Needed 20 times a year, this piece forms both middle legs of an indoor walking robot and tilts ±9° on a servo to press one foot or the other onto the table. Taking the servo axis and the horn's outer face as datum, the double-arm horn has a 7 mm hub and arms reaching 16 mm to each side, 1.5 mm thick, with a 2.2 mm hole at its centre that leads to an M2 thread in the servo's shaft, 1.2 mm behind the face; the table is 34.2 mm below the axis, a battery cell begins 3.9 mm beyond the horn's face, and moving links pass 34 to 43 mm out on both sides with tops 3.5 mm above the axis. Further in on both sides, the frame's cradle for the cell rises to 7.3 mm below the axis at 17 to 24 mm out, and its catches to 2.8 mm above the axis at 24.5 to 29 mm out. Both feet take soft caps (4.5 mm bore, 14 mm long, 2.6 mm sole), must clear the table when level, reach at least 5 mm below its plane at full tilt and stay within 60 mm of the centre, and the servo can stall at 0.117 N m.

The links stand in the way of a straight beam, so the piece is an arch that rises over them. At 9° it still clears them by about 1 mm.

The feet are 49 mm out and 2 mm above the table when level. Full tilt takes one 5.3 mm below the table plane. Stall gives 0.117 / 0.049 = 2.4 N there. Where the arm leaves the deep centre it is 4 × 4.2 mm, and sees 2.4 × 28.5 / 10.9 = 6.3 MPa.

The rocker is a 4 mm thick PLA print, laid on its rear face, so the stress runs within the layers and the horn pocket faces up. That pocket is 1.2 mm deep and carries the torque on both horn arms. Behind it the screw head sinks 1.4 mm into a counterbore, because the cell leaves too little room for a whole head.

The part in CadQuery (millimetres):

```python
"""Rocker. Both middle legs; the origin is on the tilt axis, in the rear face."""

import math
import cadquery as cq

SERVO_L, SERVO_W = 22.6, 12.2
SERVO_NOSE = SERVO_W / 2  # from the shaft to the near end of the case
HORN_HUB_D = 7
HORN_ARM = 14
HORN_ROOT_D = 6
HORN_TIP_D = 4
POCKET_PLAY = 0.2  # round a horn
SMALL_LEAD_IN = 0.3
M2_HOLE = 2.2
HORN_SCREW_SINK_D, HORN_SCREW_SINK = 4.5, 1.4
DECK = 18.5
SEAT_DEPTH = 0.8
TILT_Z = DECK - SEAT_DEPTH + SERVO_L - SERVO_NOSE
LEG_T = 4
EDGE_BEVEL = 0.5  # along the edges of the front and rear faces
CAP_L = 14
CAP_TIP = 2.6
INNER_KNEE_R = 2
ROCKER_POCKET = 1.2
ROCKER_REACH, ROCKER_LIFT = 49, 2
ROCKER_KNEE_R = 5
ROCKER_TOP = [(0, 11.6), (7, 11.6), (15, 10.3), (45.6, 16.3)]  # from the axis out to the knee
ROCKER_UNDER = [(43, 11.8), (20.5, 7.2), (18.5, -2), (16.5, -4), (4.5, -6), (0, -6)]


def shin(along, across=0):
    """A point of a leg's straight end: so far up from the tip of its cap, and so far out from its centre line."""
    return ROCKER_REACH + across, ROCKER_LIFT - TILT_Z + along


def arc_middle(start, end):
    """The middle of an arc that leaves its start straight up and bends inward to its end."""
    inward, up = start[0] - end[0], end[1] - start[1]
    radius = (inward**2 + up**2) / (2 * inward)
    half = math.atan2(inward, up)
    return start[0] - radius * (1 - math.cos(half)), start[1] + radius * math.sin(half)


def horn(depth, play=0):
    """A double-arm horn: its hub, and a tapering arm toward each end."""
    root, tip = (HORN_ROOT_D + play) / 2, (HORN_TIP_D + play) / 2
    return (
        cq.Workplane("YZ")
        .moveTo(-HORN_ARM, tip)
        .lineTo(0, root)
        .lineTo(HORN_ARM, tip)
        .threePointArc((HORN_ARM + tip, 0), (HORN_ARM, -tip))
        .lineTo(0, -root)
        .lineTo(-HORN_ARM, -tip)
        .threePointArc((-HORN_ARM - tip, 0), (-HORN_ARM, tip))
        .close()
        .extrude(depth)
        .union(cq.Workplane("YZ").circle((HORN_HUB_D + play) / 2).extrude(depth))
    )


# side view: along the top to the knee, in an arc down into the cap, and back along the underside
outer, inner = (shin(CAP_L, way * LEG_T / 2) for way in (1, -1))
sole = [shin(CAP_TIP, way * LEG_T / 2) for way in (1, -1)]
knee, inner_knee = ROCKER_TOP[-1], ROCKER_UNDER[0]

rocker = (
    cq.Workplane("YZ")
    .polyline(ROCKER_UNDER + ROCKER_TOP)
    .moveTo(*knee)
    .threePointArc(arc_middle(outer, knee), outer)
    .lineTo(*sole[0])
    .lineTo(*sole[1])
    .lineTo(*inner)
    .threePointArc(arc_middle(inner, inner_knee), inner_knee)
    .wire()
    .extrude(LEG_T)
)
for corner, radius in ((knee, ROCKER_KNEE_R), (inner_knee, INNER_KNEE_R)):
    rocker = rocker.edges(cq.selectors.NearestToPointSelector((LEG_T / 2, *corner))).fillet(radius)
rocker = rocker.faces("<Z").edges("|X").chamfer(EDGE_BEVEL)  # lead-in for the cap
rocker = rocker.mirror("XZ", union=True)
rocker = rocker.faces("|X").edges().chamfer(EDGE_BEVEL)

# pocket for the double-arm horn of a 9 g servo
rocker = rocker.cut(horn(ROCKER_POCKET, POCKET_PLAY).translate((LEG_T - ROCKER_POCKET, 0, 0)))
pocket_rim = rocker.faces(">X").val().innerWires()[0]
rocker = rocker.newObject(pocket_rim.Edges()).chamfer(SMALL_LEAD_IN)
rocker = (
    rocker.faces("<X")
    .workplane(origin=(0, 0, 0))
    .cboreHole(M2_HOLE, HORN_SCREW_SINK_D, HORN_SCREW_SINK)
)

result = rocker
```
